A laser tracker follows our robot by a 25.4 mm steel ball with a mirror in it, about 50 g, which must sit at the centre of the moving platform. It has to come off by hand and return to exactly the same centre. Design its support; one is needed.

The platform's top has a central recess, 12 mm across and 2.3 mm deep, and an M5 screw comes up through it, reaching about 7 mm above the top face. Ball joints around the centre rise 33 mm above that face, and the tracker looks in from the side, roughly level, through a 14 mm wide mirror opening. A disc magnet of 10 x 3 mm is in stock to hold the ball. The platform moves gently, indoors.

A ball that rests on a round edge always finds the same centre, so the top of the stand is a 14 mm bore with a plain rim. At a height of 30.5 mm the ball's centre lies 41.1 mm above the platform. The lower edge of a level 14 mm beam is then at 34.1 mm, just over the 33 mm joints.

The magnet is glued into a 10.1 mm seat below the rim, 0.05 mm short of the ball. It pulls but never touches, so the rim alone sets the position. Aluminium doesn't draw the magnet's field aside; I turn the stand from 6061 and paint it white, with the rim, both bores, the thread, the pilot and the foot's underside masked. Paint under the ball would wear: 0.05 mm lost from the rim lowers the ball by 0.06 mm, onto the magnet.

A pilot of 11.9 mm, 2 mm long, centres it in the recess, and an M5 thread takes the screw from below. The foot is 28 mm wide and the body tapers to 18 mm at the top.

The model, in build123d:

```python
"""Reflector stand. The reflector lies on the rim of the nest, drawn down by a magnet, which is bonded while it clings to the seated ball over a 0.05 shim."""

from collections import namedtuple
from math import radians, tan
from build123d import *

GLUE_GAP = 0.1
HINGE_Z = -28.5
ARM_R = 10.5
STAND_BASE, STAND_TOP, STAND_H, STAND_PILOT, STAND_PILOT_H = 28, 18, 30.5, 12, 2
NEST_D = 14
MAGNET_D = 10
MAGNET_T = 3
MAGNET_Z = 7.35
UP = (0, 0, 1)
ON_BASE = (Align.CENTER, Align.CENTER, Align.MIN)
Bore = namedtuple("Bore", "kind d depth at way through lead", defaults=(False, 0))
COARSE = {3: 0.5, 4: 0.7, 5: 0.8, 6: 1, 8: 1.25}
DRILL_POINT = 140


def pilot_of(hole):
    """Diameter and full depth of the drilled hole under a thread or a reamed seat."""
    if hole.kind == "tap":
        return hole.d - COARSE[hole.d], hole.depth + 2.5 * COARSE[hole.d] * (not hole.through)
    if hole.kind == "ream":
        return round(hole.d - (0.2 if hole.d > 5 else 0.1), 1), hole.depth + (not hole.through)
    return hole.d, hole.depth


def cut_holes(holes):
    for hole in holes:
        d, depth = pilot_of(hole)
        mouth = Plane(origin=hole.at, z_dir=hole.way)
        with Locations(mouth):
            Cylinder(hole.d / 2, hole.depth, align=ON_BASE, mode=Mode.SUBTRACT)
            if hole.lead:
                Cone(hole.d / 2 + hole.lead, hole.d / 2, hole.lead, align=ON_BASE, mode=Mode.SUBTRACT)
            if depth > hole.depth:
                Cylinder(d / 2, depth, align=ON_BASE, mode=Mode.SUBTRACT)
        if not hole.through and hole.kind != "sink":
            with Locations(mouth.offset(depth)):
                Cone(d / 2, 0, d / 2 / tan(radians(DRILL_POINT / 2)), align=ON_BASE, mode=Mode.SUBTRACT)


def half_section(*points):
    """The section of a turned piece from (radius, z) corners; (radius, z, R) is reached by an arc."""
    with BuildSketch(Plane.XZ) as section:
        with BuildLine():
            for a, b in zip(points, points[1:] + points[:1]):
                RadiusArc(a[:2], b[:2], b[2]) if len(b) == 3 else Line(a[:2], b[:2])
        make_face()
    return section.sketch


PLATFORM_TOP = HINGE_Z + ARM_R
STAND_PILOT_D, STAND_HOLE = STAND_PILOT - 0.1, Bore("tap", 5, 11, (0, 0, -STAND_PILOT_H), UP)
MAGNET_FLOOR, MAGNET_SEAT = MAGNET_Z - PLATFORM_TOP - 0.15, MAGNET_D + GLUE_GAP

with BuildPart() as stand:
    revolve(half_section((0, -STAND_PILOT_H), (STAND_PILOT_D / 2, -STAND_PILOT_H), (STAND_PILOT_D / 2, 0), (STAND_BASE / 2, 0), (STAND_BASE / 2, 3), (STAND_TOP / 2, STAND_H),
                         (NEST_D / 2, STAND_H), (NEST_D / 2, MAGNET_FLOOR + MAGNET_T), (MAGNET_SEAT / 2, MAGNET_FLOOR + MAGNET_T), (MAGNET_SEAT / 2, MAGNET_FLOOR), (0, MAGNET_FLOOR)), Axis.Z)
    cut_holes([STAND_HOLE])

result = stand.part
```
